Each arm of a twelve-rotor drone ends in a motor pod made of two shells, which close over the arm from above and below. Your part sits inside the arm's end and gives the shells' screws something to hold.

Datum: the screws' common vertical axis, 16 mm from the tube's end, at mid-height. One M4 × 10 screw comes from above and one from below. Each passes 3 mm of shell and the 1.2 mm tube wall. The tube is 49.6 mm high inside, 21.6 wide at the middle and 18.6 at top and bottom, with 3.8 mm corners. A harness about 10 mm thick must pass through lengthwise.

The pod pulls up with 137 N, 50 mm outboard of the screws. Quantity: 600 a year.

If the shells pivot on the tube's end, one screw sees 137 × 34 / 16 = 291 N. That is little, so the part can be short: 16 mm along the arm.

It is a C-shaped block milled from 6061 and bonded in, 18 mm wide and 49.2 high, with 0.2 mm for epoxy above and below and 3 mm chamfers for the tube's corners. The upper and lower blocks are 8.5 mm thick. After shell, wall and glue, 5.6 mm of each screw is left in the thread, so its tip stays inside the block and can't cut the wires. A 2 mm web joins the blocks on one side. That leaves an opening 32 mm high and 16 wide for the harness. One M4 hole runs straight through both blocks, so both threads are in line.

The part in build123d (millimetres):

```python
"""Tip insert."""

from build123d import *

INSERT_W, INSERT_H, INSERT_CHAMFER = 18, 49.2, 3  # 0.2 of epoxy above and below, and 0.05 in the profile's smallest bore
INSERT_WEB = 2
INSERT_BAR = 3.5
INSERT_END = 8
TIP_BOSS = 8.5
BUSH_D = 9
BUSH_L = 11.5
CLEAR = {1.6: 1.8, 3: 3.4, 4: 4.5, 5: 5.5}  # clearance holes
LEAD_IN = 0.5
GLUE_GAP = 0.1  # on the diameter
UP = (Align.CENTER, Align.CENTER, Align.MIN)


def rounded(corners):
    """A sketch through corners (x, y, radius)."""
    with BuildSketch() as outline:
        with BuildLine():
            Polyline([c[:2] for c in corners], close=True)
        make_face()
        for x, y, radius in corners:
            if radius:
                fillet(outline.vertices().sort_by_distance((x, y, 0))[0], radius)
    return outline.sketch


def drill(at, along, d, depth):
    with Locations(Plane(origin=at, z_dir=along)):
        Cylinder(d / 2, depth, align=UP, mode=Mode.SUBTRACT)


def lead_in(at, along, d):
    with Locations(Plane(origin=at, z_dir=along)):
        Cone(d / 2 + LEAD_IN, d / 2 - LEAD_IN, 2 * LEAD_IN, align=UP, mode=Mode.SUBTRACT)


def insert_channel(bolts, boss_h):
    """The room between an insert's upper and lower bar, which swell to a boss at each bolt."""
    bar, boss = INSERT_H / 2 - INSERT_BAR, INSERT_H / 2 - boss_h
    between = [(7, boss, 2), (9, bar, 5), (bolts - 9, bar, 5), (bolts - 7, boss, 2)] if bolts else []
    edge = [(-INSERT_END, boss, 0), *between, (bolts + INSERT_END, boss, 0)]
    return rounded([(x, -z, r) for x, z, r in edge] + edge[::-1])


bolts = 0
boss_h = TIP_BOSS

with BuildPart() as channel:
    with Locations((bolts / 2, 0, 0)):
        Box(bolts + 2 * INSERT_END, INSERT_W, INSERT_H)
    chamfer(channel.edges().filter_by(Axis.X), INSERT_CHAMFER)
    with BuildSketch(Plane.XZ.offset(INSERT_W / 2 - INSERT_WEB)):
        add(insert_channel(bolts, boss_h))
    extrude(amount=-INSERT_W, mode=Mode.SUBTRACT)
    if bolts:
        with BuildSketch(Plane.XZ):
            with Locations((bolts / 2, 0)):
                with GridLocations(30, 0, bolts // 30, 1):
                    Circle(12)  # lightening holes
        extrude(amount=INSERT_W, mode=Mode.SUBTRACT)
        for x in (0, bolts):
            for s in (1, -1):
                mouth = (x, 0, s * INSERT_H / 2), (0, 0, -s)
                drill(*mouth, BUSH_D + GLUE_GAP, BUSH_L)
                drill(*mouth, CLEAR[5], boss_h)
                lead_in(*mouth, BUSH_D + GLUE_GAP)
    else:
        Hole(2)

result = channel.part
```
